A hand control hangs on the side of a robot's hood, on a face sloping 48° from level. It needs a holder from which it lifts out with one hand.

Datum: the control's centre, down the slope positive.

- Control: 240 mm wide, 220 mm long, 42 mm thick, 1.5 kg, lying on its back. The thickness includes two feet 3 mm high, from -10 to 100 mm, and 80 to 100 mm either side.
- On its back is an enabling switch, from -75 to -25 mm. Its cable leaves the left side, as you face it, at -80 mm. Both must stay free.
- M4 threads in the hood at 50 mm down, 50 mm either side.
- Room: 125 mm to each side; the hood ends 172 mm down.
- The robot speeds up and brakes at 1 m/s², in any direction; if power fails, its brakes stop it at 3 m/s².
- One per robot, 20 robots a year.

Down the slope the control pulls with 1.5 × 9.81 × sin 48° = 11 N, so a lip below and one at each side hold it, and gravity does the rest: a stop at 3 m/s² while driving sideways pulls the control off the plate with 1.5 × 3 × sin 48° = 3.3 N at most, and its weight presses it on with 1.5 × 9.81 × cos 48° = 9.8 N. One piece of 2 mm 5052 sheet gives all three with three bends.

The back plate covers only the lower part, from -12 mm down, so the enabling switch and the cable stay free. The side lips stand 242 mm apart, 1 mm clear of the control on each side, and the whole is 246 mm wide. The lips rise 30 mm above the back plate, which leaves 12 mm of the control standing out for the fingers. Two M4 button screws through 4.5 mm holes fix it to the hood; their heads are 2.2 mm high, so the control's 3 mm feet keep its back clear of them. It is small enough to tumble, and is then anodised.

CAD program (CadQuery, mm):

```python
"""Cradle."""

from math import cos, radians, sin
import cadquery as cq

CLEAR = {2.5: 2.9, 3: 3.4, 4: 4.5, 5: 5.5, 6: 6.6, 8: 9, 12: 12.5}
SHEET = 2
SHEET_BEND = 2
PENDANT = (240, 220, 42)
CRADLE_LENGTH, CRADLE_LIP, CRADLE_PLAY, CRADLE_SCREWS = 120, 28, 1, 100


def fold(side, width, t, radius, length):
    """A square bend and its flange. The workplane's origin is the middle of the edge, on the face inside the bend; X runs outward, Y to the side it folds to."""
    s, c = sin(radians(45)), cos(radians(45))
    outer = radius + t
    return (
        side.moveTo(0, 0)
        .threePointArc((radius * s, radius - radius * c), (radius, radius))
        .lineTo(radius, radius + length)
        .lineTo(outer, radius + length)
        .lineTo(outer, radius)
        .threePointArc((outer * s, radius - outer * c), (0, -t))
        .close()
        .extrude(width / 2, both=True)
    )


def make_cradle():
    """The pendant lies on its back in it, against the lower lip, and lifts out by hand."""
    t, r = SHEET, SHEET_BEND
    x, low = PENDANT[0] / 2 + CRADLE_PLAY - r, PENDANT[1] / 2 - r
    middle = low - CRADLE_LENGTH / 2

    floor = cq.Workplane("XY", origin=(0, middle, 0)).box(2 * x, CRADLE_LENGTH, t, centered=(True, True, False))
    lower_lip = fold(cq.Workplane("YZ", origin=(0, low, t)), 2 * (x - 3 * t), t, r, CRADLE_LIP)
    side_lip = fold(cq.Workplane("XZ", origin=(x, middle, t)), CRADLE_LENGTH - 6 * t, t, r, CRADLE_LIP)

    cradle = floor.union(lower_lip).union(side_lip).union(side_lip.mirror("YZ"))
    screws = cq.Workplane("XY", origin=(0, (PENDANT[1] - CRADLE_LENGTH) / 2, t))
    return cradle.copyWorkplane(screws).rarray(CRADLE_SCREWS, 1, 2, 1).hole(CLEAR[4])


result = make_cradle()
```
